Each side of a pallet lift's mast stands on one floor plate. Datum: x = 0 at the mast's front face, positive ahead; y = 0 at its outer side, positive inward; z = 0 at the floor.

- Carries an 8 mm side plate on y = 0 (x −1,285 to 0) and a 25 mm foot beam on y = 0 (x 0 to 1,160).
- Carries corner angles and a rail's backing within x −570 to 0, out to y = 135, and a gusset at y 80 to 90, x 0 to 105.
- Ahead of x = 30, the lift's arms come down to 7 mm above the floor from y = 97 inward.
- A cable tray hangs over y −78 to −8, x −1,247 to −70; behind x = −1,050 its tail slopes down to 43 mm above the floor. The lowered deck covers y > 0 ahead of the mast.
- The next conveyor begins at y = −92.
- Load: 1,200 kg centred 705 mm ahead, shared by two plates.
- M16 floor anchors and M16 levelling screws.
- 80 a year, indoors.

The plate spreads the mast's weight and keeps the load inside its own length. It reaches 1,160 mm ahead, well past the load at 705, so the anchors need not stop the mast tipping.

It is laser-cut from 10 mm S235 and painted with the welded mast. At 10 mm it is thicker than the 7 mm under the arms, so it must lie beside them: ahead of x = 12 it ends at y = 90, 7 mm short. Behind that it widens to 135 to carry the corner angles.

Outward it runs to y = −65, which gives room for three anchors at y = −35, beside the foot beam and clear of the deck. The two rear anchors sit inside the side plate at y = 70, clear of the tray. All five anchor holes are 18 mm. Two 18.8 mm holes take the collars of M16 weld nuts for the levelling screws.

CAD program (CadQuery, mm):

```python
"""Sole plate."""

import cadquery as cq

FACE_W = 135
SOLE_T = 10
SOLE_OUT = 65
TAIL = -1285
TOE = 1160
GUSSET_T = 10
GUSSET_Y = 80
REAR_JACK = (-967, -24)
FRONT_JACK, ANCHOR_HOLES = (1000, -35), [(-1180, 70), (-750, 70), (60, -35), (560, -35), (1110, -35)]  # for M16 floor anchors, clear of deck and cable tray
WELD_NUT = {5: (10, 4, 7), 6: (11, 5, 8), 8: (14, 6.5, 10.5), 16: (24, 13, 18.8)}  # DIN 929: flats, height, hole in the sheet

step, narrow, inner = -800, -48, GUSSET_Y + GUSSET_T  # ahead of the mast it leaves the floor free for the deck's arms
edge = [
    (TAIL - 10, narrow),
    (step, narrow),
    (step, -SOLE_OUT),
    (TOE, -SOLE_OUT),
    (TOE, 45),
    (TOE - 20, inner),
    (12, inner),
    (12, FACE_W),
    (TAIL - 10, FACE_W),
]
sharp = [(step, narrow), (TOE, 45)]

sole = (
    cq.Workplane("XY")
    .polyline(edge)
    .close()
    .extrude(SOLE_T)
    .edges("|Z")
    .filter(lambda e: (round(e.Center().x), round(e.Center().y)) not in sharp)
    .fillet(8)
)
sole = (
    sole.faces(">Z")
    .workplane(origin=(0, 0, 0))
    .pushPoints(ANCHOR_HOLES)
    .hole(18)
    .faces(">Z")
    .workplane(origin=(0, 0, 0))
    .pushPoints([REAR_JACK, FRONT_JACK])
    .hole(WELD_NUT[16][2])
)

result = sole
```
